The hip drive of a powered suit turns in a crossed-roller bearing whose outer ring is split and must be clamped endwise. This part does that, and keeps dirt out.

- Bearing: 80 mm outside diameter, its edges chamfered 0.6 mm. The fixed outer ring starts at 65 mm; everything inside that turns. The bearing stands 1 mm proud of its housing.
- Housing face: 98 mm across, eight M3 threads on a 89 mm circle.
- Lip seal: 58 × 66 × 4, running on the output's 58 mm boss.
- A link turning with the output passes 5 mm beyond the bearing's face.
- Stop lugs on the housing reach past the part, from 49.5 mm radius outward.
- Load: a tilting moment of 90 N m on the bearing.
- Grease inside, dust outside. Sixty a year.

A plain turned ring in 6061 does all of it: 98 mm outside, 66 mm bore.

The inner part, 4.5 mm thick, presses on the outer ring only, since its bore is wider than the turning half. The rim reaches 0.7 mm further, round the bearing's edge, but doesn't centre the part: only 0.4 mm of it is straight bore, and the bearing's chamfer is 0.6 mm deep. The countersunk screws centre it. Their 3.4 mm holes let it sit about 0.2 mm off at worst, which the seal's lip follows at a hip's slow turning. The rim stops 0.3 mm short of the housing, so the screws clamp the bearing and not the housing's face.

The bore holds the 4 mm seal over its full width. The outer face stays 0.5 mm clear of the turning link, so the eight M3 heads must be countersunk.

Under 90 N m the most loaded screw takes 4 × 90 / (8 × 0.089) = 506 N, about 100 MPa in an M3.

The model, in CadQuery:

```python
"""Hip retainer, drawn in its place in the drive: the bearing's face lies at z = -39.8, and the outer face, toward the link, points down."""

import cadquery as cq

M = 3
CLEARANCE = 3.4
COUNTERSUNK = 2.24  # ISO 10642: head over thread
LEAD_IN = 0.4
SLIP = 0.1
NIP = 0.3  # left open under a retainer, so that its screws bear on the bearing's ring
ROLLER_W = 13
SEAL_W = 4
OUTPUT_BOSS = 5
HUB_LIP = 4  # the output's screws draw it onto the bearing's inner ring

# z = 0 is the circular spline's seat, the motor lies above
cup = 21.8
bearing = (50, 80)
case = 98
retainer_pcd = 89
bearing_z = -cup - 1 - HUB_LIP - ROLLER_W
face = bearing_z + 1
land = bearing[0] + 8  # where the seal runs

low, seal = bearing_z - OUTPUT_BOSS + 0.5, land + 2 * SEAL_W
top = face - NIP
r_seal, r_case, r_bearing = seal / 2, case / 2, (bearing[1] + SLIP) / 2

ring = (
    cq.Workplane("XZ")
    .polyline([
        (r_seal, low + LEAD_IN),
        (r_seal + LEAD_IN, low),
        (r_case - 0.5, low),
        (r_case, low + 0.5),
        (r_case, top - 0.3),
        (r_case - 0.3, top),
        (r_bearing + 0.3, top),
        (r_bearing, top - 0.3),
        (r_bearing, bearing_z),
        (r_seal, bearing_z),
    ])
    .close()
    .revolve(360, (0, 0), (0, 1))
)

ring = (
    ring.faces("<Z")
    .workplane(origin=(0, 0, 0))
    .polarArray(retainer_pcd / 2, 22.5, 360, 8)
    .cskHole(CLEARANCE, COUNTERSUNK * M + 0.06, 90)
)

result = ring
```
